Design the terminal for the incoming neutral cable of a 100 A load center. It sits on the end of an aluminium terminal bar.

- Datum: the axis of the bar's M6 stud and the bar's top face. The top is 9.5 mm wide and ends 12 mm beyond the stud.
- The stud stands 11.9 mm above the bar. It takes a conical washer 14 mm across and 1.5 mm thick, and a nut 5.2 mm high.
- The cable, 4 to 2/0 AWG, arrives along the bar from beyond its end and is clamped by the panel's standard M10 x 16 set screw, driven from the front.
- Tightening that screw must not turn the terminal on its single stud.
- A plastic seat supports it from 2.3 mm below the bar's top, beyond the bar's end.
- Indoors; copper or aluminium cable.

The stud and the cable can't share one place, so the lug is L-shaped: a flat tang under the nut and a block for the cable beyond it. An extrusion gives that L, and each lug is a 17 mm slice of it in aluminium 6101-T6.

The tang is 4 mm thick above the bar. With washer and nut the stack is 10.7 mm, inside the stud's 11.9 mm. The block starts 9 mm from the stud, 2 mm clear of the washer.

An 11.5 mm bore takes 2/0 cable, about 10.6 mm across, and leaves 2.75 mm of wall on each side. The block is 29 mm high, so the M10 screw has 9 mm of thread above the bore.

A groove 9.7 mm wide and 2 mm deep is milled along the underside. Its lips straddle the 9.5 mm bar and stop the lug from turning. They reach down almost to the plastic seat, which backs the block when the screw is driven. The lug is tinned against oxide.

The model, in CadQuery:

```python
"""Neutral lug."""

import cadquery as cq

BAR_LAND = 9.5
STUD_HOLE = 6.4
LUG_WIDE, LUG_HIGH, LUG_BORE, LUG_BORE_Z = 17, 29, 11.5, 14.25  # for 4 to 2/0 AWG
LUG_LIP, LUG_GROOVE = 2, BAR_LAND + 0.2  # lips astride the bar keep a lug from turning
NEUTRAL_LUG_Y, NEUTRAL_LUG_LONG, TANG = 17, 16, (8.5, 4)


def bore_lug(body, y):
    """The wire's bore along y, and the M10 thread down into it."""
    bore = cq.Workplane("XZ", origin=(0, y, LUG_BORE_Z)).circle(LUG_BORE / 2).extrude(LUG_WIDE, both=True)
    thread = cq.Workplane("XY", origin=(0, y, LUG_BORE_Z)).circle(10 / 2).extrude(LUG_HIGH - LUG_BORE_Z)
    return body.cut(bore).cut(thread)


def neutral_lug_section():
    near, far = NEUTRAL_LUG_Y - NEUTRAL_LUG_LONG / 2, NEUTRAL_LUG_Y + NEUTRAL_LUG_LONG / 2
    points = [(-TANG[0], -LUG_LIP), (far, -LUG_LIP), (far, LUG_HIGH), (near, LUG_HIGH), (near, TANG[1]), (-TANG[0], TANG[1])]
    return cq.Workplane("YZ").polyline(points).close()


lug = neutral_lug_section().extrude(LUG_WIDE / 2, both=True).edges("|X").fillet(0.5)
groove = cq.Workplane("XY", origin=(0, 0, -LUG_LIP)).box(LUG_GROOVE, 4 * NEUTRAL_LUG_Y, LUG_LIP, centered=(True, True, False))
stud_hole = cq.Workplane("XY").circle(STUD_HOLE / 2).extrude(LUG_HIGH, both=True)  # lug M6
lug = lug.cut(groove).cut(stud_hole)
lug = bore_lug(lug, NEUTRAL_LUG_Y)

result = lug
```
